- Upper floor of a small table robot: carries the cell and the power circuit.
- Datum: x rearward from the wheel axle, y from the centre line to the robot's right, mm.
- Rests on two uprights, 1.6 thick, at y ±29.3. Each has tabs 8 long at x −12.5 (1.5 high) and x 3 (3.6 high).
- Cell holder on top, 76 along y by 21, centred at (−19, 0), with M2 screws at y ±18. It weighs up to 60 g with its cell.
- Slide switch at (0.5, −1): three thin pins 2 apart, two legs 8.2 apart, along y.
- Lamp underneath at (−30.9, 15.3), two leads 2.54 apart. Three-pin supply socket underneath at (9.5, 19.5), pitch 2.5.
- Cell leads arrive at (−31, 32) and (−21, −42.5).
- Gearboxes lie 0.5 below, from y 30 to 49 on both sides, back from x −26. Their ribs at x −24 and 0 reach to 0.05 below. At x −20.5 their steel bolt heads, just inside the uprights, and nuts, from y ±49 outward, reach to 0.2 below. Ahead of x −26 their round motor necks lie 0.6 below at y ±39.5, and 3.5 below at (−31, 32).
- A controller ahead of x −48 must lift out upward. Wheels begin at y ±54.
- 3,000 a year.

Power circuit and floor are one piece of 1.6 mm FR4, etched and routed. It spans 57 mm between the uprights under 60 g, so it needs no ribs.

It runs from x −33 to 14 and is 100 wide. That leaves the controller open from above and 4 mm to each wheel. Four slots, 9.25 by 1.8, take the tabs with 0.2 of play for solder. The low front tabs end 0.1 under the top face, so the cell holder lies flat over them.

The holder's screws get 2.2 mm holes. Pins get 0.8 or 1.0, and the switch's legs 1.5. One cell lead has a 1.2 mm hole. The other arrives above a gearbox only 0.5 away, so there is no hole there and it is soldered on the top face. The underside must stay free of parts above the gearboxes, and of copper above their steel bolt heads and nuts: at 0.2 they may touch, and solder mask alone is no sure insulation.

Small half-holes along the front edge remain where the board snaps out of its panel.

The part in FreeCAD (millimetres):

```python
"""Deck."""

import math
import FreeCAD as App
import Part
from FreeCAD import Vector

LEFT, RIGHT = -1, 1
SIDES = (LEFT, RIGHT)
PCB = 1.6
BOARD_W = 100
TAIL_X = 14  # the rear edge
TAIL_CHAMFER = 3
DECK_FRONT_X = -33
DECK_CHAMFER = 10
BITE_D = 0.8  # what is left of the panel's perforation on the deck's front edge
BITES = [(DECK_FRONT_X, s * (19 + 2 * k)) for s in SIDES for k in range(10)]
TAB_SLOT = PCB + 0.2  # plated, so that solder fills the play round a tab
FRONT_TAB_X, REAR_TAB_X = -12.5, 3
WALL_TAB = 8
DRIVE_Y = 39.5
BOX_HALF = 9.4
WALL_Y = DRIVE_Y - BOX_HALF - PCB / 2
HOLDER_X = -19
HOLDER_SCREW_AT, HOLDER_SCREW_HOLE = 18, 2.2
PITCH = 2.54
LEAD_HOLE, THIN_LEAD_HOLE, SWITCH_LEG_HOLE = 1, 0.8, 1.5
PILOT_AT = (-30.9, 15.3)
SWITCH_AT = (0.5, -1)
SWITCH_PINS = (-2, 0, 2)
SWITCH_LEGS = (-4.1, 4.1)
PLUG_AT = (9.5, 19.5)
PLUG_PITCH = 2.5
WIRE_HOLE = 1.2
CELL_PLUS_PAD = (-31, 32)


def polar(r, degrees):
    return r * math.cos(math.radians(degrees)), r * math.sin(math.radians(degrees))


def row(at, count, pitch=PITCH, angle=90):
    """Evenly spaced points about a middle."""
    return [tuple(a + d for a, d in zip(at, polar((k - (count - 1) / 2) * pitch, angle))) for k in range(count)]


def tab_slot(x, y, tab, angle):
    return x, y, tab + TAB_SLOT - 0.55, angle


WALL_SLOTS = [tab_slot(x, s * WALL_Y, WALL_TAB, 0) for x in (FRONT_TAB_X, REAR_TAB_X) for s in SIDES]


def board_outline(front, chamfer_size):
    half = [(front, BOARD_W / 2 - chamfer_size), (front + chamfer_size, BOARD_W / 2), (TAIL_X - TAIL_CHAMFER, BOARD_W / 2), (TAIL_X, BOARD_W / 2 - TAIL_CHAMFER)]
    return [(x, -y) for x, y in half] + half[::-1]


def slots(places, width):
    cut = []
    r = width / 2
    for x, y, length, angle in places:
        a = length / 2 - r
        wire = Part.Wire([
            Part.LineSegment(Vector(-a, -r, 0), Vector(a, -r, 0)).toShape(),
            Part.Arc(Vector(a, -r, 0), Vector(a + r, 0, 0), Vector(a, r, 0)).toShape(),
            Part.LineSegment(Vector(a, r, 0), Vector(-a, r, 0)).toShape(),
            Part.Arc(Vector(-a, r, 0), Vector(-a - r, 0, 0), Vector(-a, -r, 0)).toShape(),
        ])
        slot = Part.Face(wire).extrude(Vector(0, 0, PCB))
        slot.rotate(Vector(0, 0, 0), Vector(0, 0, 1), angle)
        slot.translate(Vector(x, y, 0))
        cut.append(slot)
    return cut


def holes(places, diameter):
    return [Part.makeCylinder(diameter / 2, PCB, Vector(x, y, 0)) for x, y in places]


points = [Vector(x, y, 0) for x, y in board_outline(DECK_FRONT_X, DECK_CHAMFER)]
deck = Part.Face(Part.makePolygon(points + points[:1])).extrude(Vector(0, 0, PCB))

cutters = slots(WALL_SLOTS, TAB_SLOT)
for (x, y), bite in zip(BITES, holes(BITES, BITE_D)):
    # the cylinder's seam faces away from the board, so each bite stays one face
    bite.rotate(Vector(x, y, 0), Vector(0, 0, 1), 180)
    cutters.append(bite)
cutters += holes(row((HOLDER_X, 0), 2, 2 * HOLDER_SCREW_AT), HOLDER_SCREW_HOLE)
cutters += holes(row(PILOT_AT, 2) + [(SWITCH_AT[0], SWITCH_AT[1] + y) for y in SWITCH_PINS], THIN_LEAD_HOLE)
cutters += holes(row(PLUG_AT, 3, PLUG_PITCH), LEAD_HOLE)
cutters += holes([(SWITCH_AT[0], SWITCH_AT[1] + y) for y in SWITCH_LEGS], SWITCH_LEG_HOLE)
cutters += holes([CELL_PLUS_PAD], WIRE_HOLE)

result = deck.cut(cutters)
Part.show(result)
```
